A robot's hub-motor wheel turns on a fixed 17 mm axle, and this cover closes the side where the axle enters and holds one of its two bearings. Measured outward from the rim's face, the 6003 bearing (35 mm outside, 10 mm wide) lies from −4 to +6 mm and a 30 × 7 mm shaft seal from +8 to +15 mm; the rim has a 116 mm bore, a 134 mm outside, six M3 threads on a 126 mm circle and its own groove for an O-ring round the cover's spigot. An encoder ring of 54 × 38 mm is glued to the inner face at −4 mm. The bearing takes up to 550 N when the loaded wheel slides sideways, floors are wet, and the yearly need is 400.

The bearing must run true to the rim, so the 115.95 mm spigot, the bearing seat and the seal's bore are turned in one chucking from 6061-T6.

The bearing's outer ring turns with the wheel and would creep in a loose seat. The seat is therefore 34.98 mm, a press fit, 10 mm deep. Behind it the bore drops to 30 mm for the seal, and the 2.5 mm shoulder this leaves stops the bearing. The bearing goes in from inside and the seal from outside, so the seal can be changed with the bearing in place.

A 46 mm boss carries both out to +15 mm and leaves 5.5 mm round the bearing. The rest is a disc: a 3 mm flange of 133.6 mm diameter, just under the rim's outside, and a 4 mm spigot whose plain surface seals on the O-ring. Six 3.4 mm holes take the screws.

CAD program (FreeCAD, mm):

```python
"""Inner hub cover."""

import math
import FreeCAD as App
import Part
from FreeCAD import Vector

CLEAR = {3: 3.4, 4: 4.5, 5: 5.5, 6: 6.6, 8: 9}  # ISO 273 clearance holes
RIM_D, RIM_BORE, RIM_HALF = 134, 116, 19
HUB_FLANGE = 3
HUB_SPIGOT = 4
HUB_PCD = 126
HUB_SCREWS = 6
BEARING_D = 35
INNER_BEARING_Z = -25
BEARING_BOSS = 46
SEAL_D = 30
SEAL_Z = -34
SLIP = 0.05
BEARING_SEAT, LEAD_IN = BEARING_D - 0.02, 0.5  # N7, as the outer ring turns


def on_circle(d, count, start=0):
    return [(d / 2 * math.cos(a), d / 2 * math.sin(a)) for a in (math.radians(start + 360 * k / count) for k in range(count))]


def holes(depth, *groups):
    """Cylinders for round holes, from z = 0 up; each group is a diameter and its places."""
    return [Part.makeCylinder(d / 2, depth, Vector(x, y, 0)) for d, points in groups for x, y in points]


def turned(*outline):
    """Solid of revolution about z; the outline is given as (diameter, z)."""
    points = [Vector(d / 2, 0, z) for d, z in outline]
    profile = Part.Face(Part.makePolygon(points + points[:1]))
    return profile.revolve(Vector(0, 0, 0), Vector(0, 0, 1), 360)


HUB_HOLES = on_circle(HUB_PCD, HUB_SCREWS, 30)


def hub_cover_edge():
    """Outline of a hub cover from its inner face round the spigot and the flange; z = 0 lies on the rim."""
    spigot = RIM_BORE - SLIP
    return [(spigot - 2 * LEAD_IN, -HUB_SPIGOT), (spigot, LEAD_IN - HUB_SPIGOT), (spigot, 0), (RIM_D - 0.4, 0),
            (RIM_D - 0.4, HUB_FLANGE - LEAD_IN), (RIM_D - 0.4 - 2 * LEAD_IN, HUB_FLANGE)]


floor, end = -INNER_BEARING_Z - RIM_HALF, -SEAL_Z - RIM_HALF
cover = turned((SEAL_D + 2 * LEAD_IN, end), (SEAL_D, end - LEAD_IN), (SEAL_D, floor), (BEARING_SEAT, floor), (BEARING_SEAT, LEAD_IN - HUB_SPIGOT),
               (BEARING_D + 2 * LEAD_IN, -HUB_SPIGOT), *hub_cover_edge(), (BEARING_BOSS, HUB_FLANGE), (BEARING_BOSS, end - 1), (BEARING_BOSS - 2, end))
cover = cover.cut(holes(HUB_FLANGE, (CLEAR[3], HUB_HOLES)))

result = cover
Part.show(result)
```
